Inside a drone's barrel of 56.6 mm bore, a 440 g battery pack, 43 x 34 mm in section, needs a hard stop that takes 40 N at full thrust. With the barrel's axis and the pack's underside as datum, this part stands on four spacers 6 mm across whose tops lie at z = -7.5 mm on a 30.5 mm square, and M3 button-head screws come down through it into them. A radio board 26 mm square lies beneath, its face at z = -8.5, with parts up to z = -5.55; near its corners stand only screw heads, 3.8 mm across on a 20 mm square. The pack's middle is at y = -1.3, with its 43 mm along x, and two 5 mm battery leads pass beside it at x = ±5.2, y = 19.4. The heads must never touch the soft pack; 150 a year.

A screw head that dents a lithium pack can start a fire, so the heads decide this shape. The plate is 40 mm square and 4.5 mm thick, which keeps it about 1 mm above the radio board's tallest parts. That is too thin to sink the heads deeply, so each screw stands in a round foot 3 mm high that reaches down to its spacer.

The counterbores are 6 mm deep. They leave 1.5 mm of plastic under each head and put its top more than 4 mm below the pack. A shallow recess round each counterbore gives a driver room.

A slot in one edge passes both leads, and a 14 mm hole opens the middle. The 40 N goes down the four feet, about 11 N on each at -y and 9 N on each at +y, which is little for ASA. The piece is printed on its feet, with supports under the plate.

CAD program (FreeCAD, mm):

```python
"""Battery floor. The pack's hard stop; the stack screws' heads lie well below its face, in its four feet.

Here z = 0 is the plate's underside; the pack's underside is at z = 4.5.
"""

import FreeCAD as App
import Part
from FreeCAD import Vector

M3_CLEAR = 3.2
STACK_PITCH = 30.5
FLOOR_W = 40
FLOOR_T = 4.5
FLOOR_FOOT = (9.5, 3)
FLOOR_EYE_D = 14
FLOOR_COUNTERBORE = (6.4, 6)
FLOOR_RECESS = (19, 1.5)  # room for a driver round each counterbore
POWER_D = 5
EC5_PINS = 10.4

w = FLOOR_W / 2
p = STACK_PITCH / 2

# Two crossed slabs, with a post in each corner that is both the plate's round corner and its foot
slab_x = Part.makeBox(FLOOR_W, STACK_PITCH, FLOOR_T, Vector(-w, -p, 0))
slab_y = Part.makeBox(STACK_PITCH, FLOOR_W, FLOOR_T, Vector(-p, -w, 0))
post = Part.makeCylinder(FLOOR_FOOT[0] / 2, FLOOR_FOOT[1] + FLOOR_T, Vector(-p, -p, -FLOOR_FOOT[1]))
posts = [post.rotated(Vector(0, 0, 0), Vector(0, 0, 1), angle) for angle in (0, 90, 180, 270)]
floor = slab_x.multiFuse([slab_y] + posts).removeSplitter()

# way for the battery leads
r = (POWER_D + 3) / 2
c = EC5_PINS / 2
slot = Part.Wire([
    Part.LineSegment(Vector(-c, w - r, 0), Vector(c, w - r, 0)).toShape(),
    Part.Arc(Vector(c, w - r, 0), Vector(c + r, w, 0), Vector(c, w + r, 0)).toShape(),
    Part.LineSegment(Vector(c, w + r, 0), Vector(-c, w + r, 0)).toShape(),
    Part.Arc(Vector(-c, w + r, 0), Vector(-c - r, w, 0), Vector(-c, w - r, 0)).toShape(),
])
floor = floor.cut(Part.Face(slot).extrude(Vector(0, 0, FLOOR_T)))
floor = floor.cut(Part.makeCylinder(FLOOR_EYE_D / 2, FLOOR_T))

for x in (-p, p):
    for y in (-p, p):
        for radius, depth in (
            (FLOOR_RECESS[0] / 2, FLOOR_RECESS[1]),
            (FLOOR_COUNTERBORE[0] / 2, FLOOR_COUNTERBORE[1]),
            (M3_CLEAR / 2 + 0.1, FLOOR_T + FLOOR_FOOT[1]),
        ):
            floor = floor.cut(Part.makeCylinder(radius, depth, Vector(x, y, FLOOR_T - depth)))

result = floor
Part.show(result)
```
